Beside an actuator's tube, a rail has to guide a plastic cam and carry the two limit switches that the cam works, with forces of a few newtons. Heights count from the rail's underside, depths from its back and lengths from its rear end. The cam is 74 mm long, 12.4 deep and 17.4 high, centred at height 18, with a neck 13.4 high that looks out of the front; it travels from 26–100 to 276–350 mm, and 5 mm further at a hard stop. Two straps, 4 thick and 12 wide, enter from the back 9.8 deep, undersides at height 28.9, at 67 and 285.5 mm, each with an M3 tapped hole 6.5 deep. The switch brackets hang below on M4 screws with nuts 7 mm across flats, and must slide for setting. Outdoor use; 400 yearly; room 20 × 40 mm.

Guiding, hanging and sliding adjustment all run lengthwise, so one extruded section can do all three. It is sawn to 350 mm and drilled twice. The cam's far end is then flush at full stroke and stands out 5 mm only at the hard stop.

The section is 17 × 35 with outer walls of about 2 mm. The track is 13 × 18, which gives the cam 0.3 mm of play all round, and its 14 mm mouth keeps the cam in while letting the neck out.

Underneath, a slot 7.3 wide holds the M4 nuts by their flats, so a switch is loosened with one tool. At the back, a slot 10 deep and 4.4 high takes the straps, and an M3 screw from above fixes each. All channels are open to the outside, so the die needs no core.

CAD program (CadQuery, mm):

```python
"""Rail."""

import cadquery as cq
from math import hypot

CLEAR = {3: 3.4, 4: 4.5, 5: 5.5, 6: 6.6, 8: 8.5, 12: 13}  # clearance holes
BAND_W = 12
BANDS_Y = (131, 349.5)
STUB_L = 24
STRAP_AT = 8
RAIL_Y = 60
RAIL_L = 350
RAIL_W = 17
RAIL_H = 35
RAIL_WALL = 2
TRACK = (9, 27)  # floor and roof of the cam's track
MOUTH, TRACK_Z = 14, sum(TRACK) / 2
STRAP_SLOT, STRAP_SLOT_Z, RAIL_SCREW, RAIL_SCREW_X = (10, 4.4), 28.5, 3, 6.5
RAIL_GROOVE = (3.5, 11.5, 0.5)
TEE_MOUTH, TEE_W, TEE_H = 4.5, 7.3, 5.2  # takes M4 nuts
STRAPS_Y = [y + BAND_W - STUB_L + STRAP_AT for y in BANDS_Y]


def broken(*corners):
    """A closed outline; a corner (a, b, c) is chamfered by c."""
    out = []
    for k, corner in enumerate(corners):
        if len(corner) == 2:
            out.append(corner)
            continue
        a, b, c = corner
        for other in (corners[k - 1], corners[(k + 1) % len(corners)]):
            far = hypot(other[0] - a, other[1] - b)
            out.append((a + (other[0] - a) * c / far, b + (other[1] - b) * c / far))
    return out


def rail_outline():
    """x outward, z up: nut slot underneath, the cam's track, and above it the slot for the straps."""
    mid, level, lip = RAIL_W / 2, TRACK_Z, RAIL_W - RAIL_WALL
    (slot_w, slot_h), (g0, g1, deep), c = STRAP_SLOT, RAIL_GROOVE, 0.4
    return broken((0, 0, c), (mid - TEE_MOUTH / 2, 0), (mid - TEE_MOUTH / 2, RAIL_WALL), (mid - TEE_W / 2, RAIL_WALL), (mid - TEE_W / 2, RAIL_WALL + TEE_H),
                  (mid + TEE_W / 2, RAIL_WALL + TEE_H), (mid + TEE_W / 2, RAIL_WALL), (mid + TEE_MOUTH / 2, RAIL_WALL), (mid + TEE_MOUTH / 2, 0), (RAIL_W, 0, c),
                  (RAIL_W, level - MOUTH / 2, c), (lip, level - MOUTH / 2), (lip, TRACK[0]), (RAIL_WALL, TRACK[0]), (RAIL_WALL, TRACK[1]), (lip, TRACK[1]),
                  (lip, level + MOUTH / 2), (RAIL_W, level + MOUTH / 2, c), (RAIL_W, RAIL_H, 1), (g1 + deep, RAIL_H), (g1, RAIL_H - deep), (g0, RAIL_H - deep),
                  (g0 - deep, RAIL_H), (0, RAIL_H, c), (0, STRAP_SLOT_Z + slot_h, c), (slot_w, STRAP_SLOT_Z + slot_h), (slot_w, STRAP_SLOT_Z), (0, STRAP_SLOT_Z, c))


rail = cq.Workplane("XZ").polyline(rail_outline()).close().extrude(-RAIL_L)

screws = (
    cq.Workplane("XY", origin=(0, 0, RAIL_H))
    .pushPoints([(RAIL_SCREW_X, y - RAIL_Y) for y in STRAPS_Y])
    .circle(CLEAR[RAIL_SCREW] / 2)
    .extrude(-(RAIL_H - TRACK[1] + 1))
)

result = rail.cut(screws)
```
